- Carries the moving electrodes of a vacuum capacitor and joins them to a lifting rod and a sealing bellows. Datum: the electrodes' seat, z = 0; the rod is on the +z side.
- Five nested cups hang below z = 0. Their floors are 0.4 mm thick with 16.0 mm centre holes. The largest is 48.4 mm outside, and the plate must not stand out past it.
- The bellows' cuff, 31.92 mm bore and 2.5 mm long, begins at z = 2.
- The rod's shoulder stands at z = 4.5; its foot is 9.97 mm in diameter and 4.8 mm long.
- The seats for cups and rod must be true to each other within 0.02 mm.
- Air inside the bellows, vacuum everywhere else; 200 N along the axis, 120 A rms at 13.56 MHz.
- All joints brazed; 2,000 plates a year.

Current, heat and brazing all point to oxygen-free copper, turned from bar. The plate is a 48 mm disc, 2 mm thick, hidden behind the largest cup.

Below it a pilot of 15.98 mm centres the cups with 0.02 mm of play. It is 2.3 mm high, for 2.0 mm of stacked floors. Above it a 31.87 mm seat fills the bellows' cuff and leaves 0.05 mm for filler.

The rod's socket is 10 mm in diameter and 5 mm deep, so the shoulder seats before the foot touches bottom. The socket is open to air, so it must stay blind: it reaches into the pilot and leaves 1.8 mm of copper against the vacuum. Its brazed wall carries 200/(π × 10 × 4.8) = 1.3 MPa.

The model, in CadQuery:

```python
"""Moving plate."""

import cadquery as cq

BRAZE = 0.05  # play of a brazed seat, off the spigot
CENTRE = 0.02  # play of a brazed seat that sets the electrodes' gaps, off the spigot
EDGE = 0.3
RIM_R = 1
PILOT_D, PILOT_H = 16, 2.3
PLATE_D, PLATE_T = 48, 2
BELLOWS_BORE = 32
BELLOWS_COPPER = 0.04
CUFF_L = 2.5
CUFF_SEAT_D = BELLOWS_BORE - 2 * BELLOWS_COPPER - BRAZE
FOOT_D = 10
FOOT_L = 4.8
FOOT_SOCKET = FOOT_L + 0.2

pilot = (
    cq.Workplane("XY")
    .circle((PILOT_D - CENTRE) / 2)
    .extrude(-PILOT_H)
    .faces("<Z").edges().chamfer(EDGE)
)
cuff = cq.Workplane("XY", origin=(0, 0, PLATE_T)).circle(CUFF_SEAT_D / 2).extrude(CUFF_L)

plate = (
    cq.Workplane("XY")
    .circle(PLATE_D / 2)
    .extrude(PLATE_T)
    .faces(">Z").edges().fillet(RIM_R)
    .faces("<Z").edges().chamfer(EDGE)
    .union(pilot)
    .union(cuff)
    .faces(">Z").workplane(origin=(0, 0, 0))
    .hole(FOOT_D, FOOT_SOCKET)
    .faces(">Z").edges().chamfer(EDGE)
)

result = plate
```
